This piece bridges two solar module frames, keeps them 20.5 mm apart and presses both down when one central screw is tightened to 6 kN. Take the frames' top faces as datum. The M8 screw has a head 13 mm across and 5.8 mm high with its edges rounded to 0.5 mm and a 0.4 mm fillet beneath, and it seats 1 mm below datum. Two bonding pins, 3.2 mm over the knurl and 2.5 mm long without their points, with 90 degree countersunk heads 4.4 mm across, sit with their heads level with datum and their points 0.6 mm below it. They stand at diagonally opposite corners, 19.5 mm along the gap and 13 mm across it from the screw, and meet the frames first.

A block 15.5 mm across the gap and 14 mm along it rises on the screw's axis to 6.5 mm below datum. When the screw is backed off, the block's top is 26.5 mm below datum and must turn freely. Each frame needs 45 mm of bearing and 5 to 8 mm of overlap, with at most 6 mm standing above it. The piece lives outdoors; 2,000,000 are needed a year.

Everything but the holes is constant along the gap, so I extrude an H section, saw it to 50 mm and drill it.

The web decides the alloy. With the load taken on the pins' line, each side carries 3 kN at 13 mm from the centre, and the 4.2 mm web sees 3,000 × 9.6 / (41.6 × 4.2² / 6) = 235 MPa beside the screw hole. 6061-T6 yields at 240 MPa or more; 6063 would give way.

Across the gap there is 2.5 mm a side between block and frame. I spend it on 0.55 mm of play, a 1.3 mm skirt and a 0.65 mm bead for the frame to lie against. The skirts end 24 mm below datum, 2.5 mm clear of the backed-off block.

The wings reach 17 mm from the centre, for 6.75 mm of overlap, and thin outwards from a 5 mm crest. A 13.5 mm trough takes the screw head. Its 8.4 mm hole opens to 9.2 mm to clear the fillet. The pin holes are countersunk from the flat underside, so the heads take the thrust.

CAD program (OpenSCAD, mm):

```openscad
// Clamp top.

$fn = 96;
eps = 0.01;

TOP_L = 50;
TOP_W = 34;
WING_H = 5;
WING_EDGE = 0.7;
TROUGH_W = 13.5;
WEB_DROP = 1;
WEB_T = 4.2;
WALLS_W = 19.2;  // set wide, for stout walls and the block either way round
SKIRT_GAP = 16.6;
SKIRT_H = 24;
MODULE_GAP = 20.5;  // over the beads, which the module frames lie against
BEAD_H = 5.5;  // above the skirt's lower edge
BEAD_CREST = 2;
TOE_W = 20;  // the lower edges lead the block in
TOE_T = 1;
TOE_LEAD = 1.8;
CORNER_R = 0.4;
ROOT_R = 0.6;
SCREW_HOLE = 8.4;  // ISO 273 fine for M8
HOLE_MOUTH = 9.2;  // clear of the screw's fillet
PIN_X = 19.5;
PIN_Y = 13;
PIN_HOLE = 3;
PIN_HEAD_D = 4.4;  // a countersunk head takes the thrust of the point
PIN_PLACES = [[-PIN_X, -PIN_Y], [PIN_X, PIN_Y]];
ARC_STEPS = 24;

// Points of the arc that leaves start along the unit vector tangent and ends at end.
function tangent_arc(start, end, tangent) =
    let (
        normal = [-tangent.y, tangent.x],
        chord = end - start,
        radius = (chord * chord) / (2 * (chord * normal)),
        sweep = 2 * atan2(chord * normal, chord * tangent)
    )
    [for (i = [0:ARC_STEPS])
        let (a = sweep * i / ARC_STEPS)
        start + radius * ((1 - cos(a)) * normal + sin(a) * tangent)];

function reversed(points) = [for (i = [len(points) - 1:-1:0]) points[i]];

// Rounds the outer and the inner corners of a profile.
module round_corners(radius) {
    offset(r = -radius) offset(delta = radius)
        offset(r = radius) offset(delta = -radius)
            children();
}

// Fills a square inner corner at the origin, open towards +x and +y.
module root_fillet(radius) {
    difference() {
        translate([-eps, -eps]) square(radius + eps);
        translate([radius, radius]) circle(radius);
    }
}

module top_section() {
    crest = [TROUGH_W / 2, WING_H];
    edge = [TOP_W / 2, WING_EDGE];
    tip = [TOP_W / 2, 0];
    wing_root = [WALLS_W / 2, 0];
    floor_corner = [TROUGH_W / 2, -WEB_DROP];
    bead_root = [WALLS_W / 2, BEAD_H - SKIRT_H];
    bead = [MODULE_GAP / 2, BEAD_CREST - SKIRT_H];
    toe = [TOE_W / 2, -SKIRT_H];
    heel = [TOE_W / 2 - TOE_T, -SKIRT_H];
    lead = [SKIRT_GAP / 2, TOE_LEAD - SKIRT_H];
    skirt_root = [SKIRT_GAP / 2, -WEB_DROP - WEB_T];

    round_corners(CORNER_R)
        for (side = [0, 1])
            mirror([side, 0])
                polygon(concat(
                    tangent_arc(crest, edge, [1, 0]),
                    [tip, wing_root],
                    reversed(tangent_arc(bead, bead_root, [0, 1])),
                    tangent_arc(bead, toe, [0, -1]),
                    [heel, lead, skirt_root, [0, -WEB_DROP - WEB_T], [0, -WEB_DROP], floor_corner]
                ));

    for (side = [0, 1])
        mirror([side, 0]) {
            translate(wing_root) mirror([0, 1]) root_fillet(ROOT_R);
            translate(floor_corner) mirror([1, 0]) root_fillet(ROOT_R);
        }
}

// A hole up from the origin, with a 90 degree countersink at its mouth.
module countersunk_hole(d, mouth, depth) {
    translate([0, 0, -eps]) {
        cylinder(d = d, h = depth + eps);
        cylinder(r1 = mouth / 2 + eps, r2 = d / 2, h = (mouth - d) / 2 + eps);
    }
}

difference() {
    rotate([90, 0, 90])
        linear_extrude(TOP_L, center = true)
            top_section();
    translate([0, 0, -WEB_DROP])
        mirror([0, 0, 1])
            countersunk_hole(SCREW_HOLE, HOLE_MOUTH, WEB_T + 1);
    for (place = PIN_PLACES)
        translate(place)
            countersunk_hole(PIN_HOLE, PIN_HEAD_D, WING_H);
}
```
